A reception robot's 4 mm chassis plate lies 42 mm above the floor, but each rear caster is 70 mm high to the top of its 60 mm square plate (M5 holes on 46 x 46), so a piece is needed that holds the caster up through the chassis plate and passes its load into it. The plate has a 112 mm wide opening there, which starts 48 mm inward of the swivel axis and runs out through the plate's rim, about 35 mm outward of it, with free plate on both sides for fixing; the wheel and fork sweep a 43 mm radius about that axis, and nothing may hang lower than 30 mm above the floor. The caster pushes up with as much as 400 N, 18 mm off its axis in any direction, on floors that are mopped, and 120 pieces are needed a year.

The caster's top is 28 mm above the plate's underside, so I bend a top-hat strip that rises through the opening. Its feet lie under the plate, and the caster's load presses them against it instead of pulling on screws. Inside it is 96 wide, which leaves 5 mm beside the swinging wheel. Outside it is 104, which passes the 112 opening.

Mild steel, 4 mm thick and 64 wide, is laser-cut, bent and zinc-plated against mop water. With the load 18 mm off centre, one leg takes 400 x 68/100 = 272 N. At 20 mm from the caster plate's edge that gives 32 MPa, so strength doesn't set the thickness. The threads do: the caster's M5 screws go straight into the crown, and 4 mm gives five turns. Each foot has two 5.5 mm holes, 40 apart, and rounded corners.

CAD program (CadQuery, mm):

```python
"""Caster bridge."""

import cadquery as cq

CLEAR = {3: 3.4, 4: 4.5, 5: 5.5, 6: 6.6, 8: 9}  # clearance holes
PLATE_Z = 42
CASTER_HEIGHT, CASTER_SPAN = 70, 96  # span: inside its bridge
CASTER_HOLES = 46
BRIDGE_T, BRIDGE_W, BRIDGE_FOOT, BRIDGE_SCREW_OUT, BRIDGE_SCREW_PITCH = 4, 64, 30, 19, 40  # foot and screws count from the span
BRIDGE_Z = PLATE_Z - BRIDGE_T


def hat(span, height, length, width, t):
    """A top-hat of sheet t thick, span wide and height high inside, bent at one t of radius."""
    x, end = span / 2, length / 2
    return (
        cq.Workplane("XZ")
        .polyline([
            (-end, 0), (-x, 0), (-x, height), (x, height), (x, 0), (end, 0),
            (end, t), (x + t, t), (x + t, height + t), (-x - t, height + t), (-x - t, t), (-end, t),
        ])
        .close()
        .extrude(width / 2, both=True)
        # insides of the bends
        .edges(cq.selectors.BoxSelector((-x - t - 1, -1, t / 2), (x + t + 1, 1, height + t / 2)))
        .fillet(t)
        # outsides of the bends
        .edges("|Y and (<Z or >Z) and (not (<X or >X))")
        .fillet(2 * t)
    )


def make_caster_bridge():
    """z = 0 is the underside of its feet, 38 above the floor; the chassis plate lies on the feet."""
    height = CASTER_HEIGHT - BRIDGE_Z
    return (
        hat(CASTER_SPAN, height, CASTER_SPAN + 2 * BRIDGE_FOOT, BRIDGE_W, BRIDGE_T)
        .edges("|Z and (<X or >X)")
        .fillet(6)
        .copyWorkplane(cq.Workplane("XY", origin=(0, 0, height + BRIDGE_T)))
        .rarray(CASTER_SPAN + 2 * BRIDGE_SCREW_OUT, BRIDGE_SCREW_PITCH, 2, 2)
        .hole(CLEAR[5])
        .rarray(CASTER_HOLES, CASTER_HOLES, 2, 2)
        .hole(5)
    )


result = make_caster_bridge()
```
